Inside a water tank, a dry compartment collects skimmed fat. Its floor, back and roof are one folded sheet, leaving an open side 138.5 mm deep and 245 high, with 1.5 mm radii at the two rear corners. Close that side, 1,500 a year. Water stands against it up to 142 mm above the compartment's floor. A fat trough 58 mm wide and 17.5 high passes through, falling at 6° into the compartment; its middle is 73.5 mm behind the front wall and its underside 160.5 above the floor. The trough is drawn out through the compartment for cleaning. A bracket on the inner face holds it down against a pull of up to 30 N, 26 mm out from the wall, and the tank must be able to breathe through this wall.

This is a wall between water and fat, and also the mount for the trough's bracket. I make it from 4 mm 304 plate, laser cut and welded round its edge. The bracket pulls on it as a cantilever, and any tilt moves the trough; 4 mm is 19 times as stiff in bending as 1.5 mm sheet.

The outline fills the folded sheet's opening, with its rear corners rounded to suit the bends.

The window is 60 wide, so the trough has 1 mm at each side. Its sill is 160.5 mm up, where the trough rests on it, and 18 mm above the highest water. At 22 mm high it leaves about 4 mm over the tilted trough, enough to slide it out and to let air through. The window's corners have 3 mm radii.

CAD program (CadQuery, mm):

```python
"""Liner side. The trough lies on the sill of its window; the room above the trough vents the tank.

Drawn lying flat: x runs back from the front wall, y up from the compartment's floor, z from the inner face toward the water.
"""

from math import cos, radians, tan
import cadquery as cq

T = 1.5
BEND_R = 1.5
EDGE = T + BEND_R
PLATE = 4
LINER_X, LINER_D, LINER_Z, LINER_H = 180, 140, 90, 245
SHAFT_X = 310
SHAFT_Z = 258
DISC_Y = 75
TROUGH_W = 58
TROUGH_H = 16
TROUGH_FALL = 6
TROUGH_RISE = 8
TROUGH_PLAY = 1
# Height of the trough's underside where it meets the inner face of the plate
SHELF_Z = (
    SHAFT_Z
    + (LINER_X - PLATE - SHAFT_X) * tan(radians(TROUGH_FALL))
    + (TROUGH_RISE - T) / cos(radians(TROUGH_FALL))
)

window = (
    cq.Workplane("XY", origin=(DISC_Y - T, SHELF_Z - LINER_Z, 0))
    .box(TROUGH_W + 2 * TROUGH_PLAY, TROUGH_H + 2 * EDGE, PLATE, centered=(True, False, False))
    .edges("|Z")
    .fillet(EDGE)
)

# The plate fits inside the folded sheet, with an inside radius of one thickness at each corner
result = (
    cq.Workplane("XY")
    .box(LINER_D - T, LINER_H, PLATE, centered=False)
    .edges("|Z and >X")
    .fillet(T)
    .cut(window)
)
```
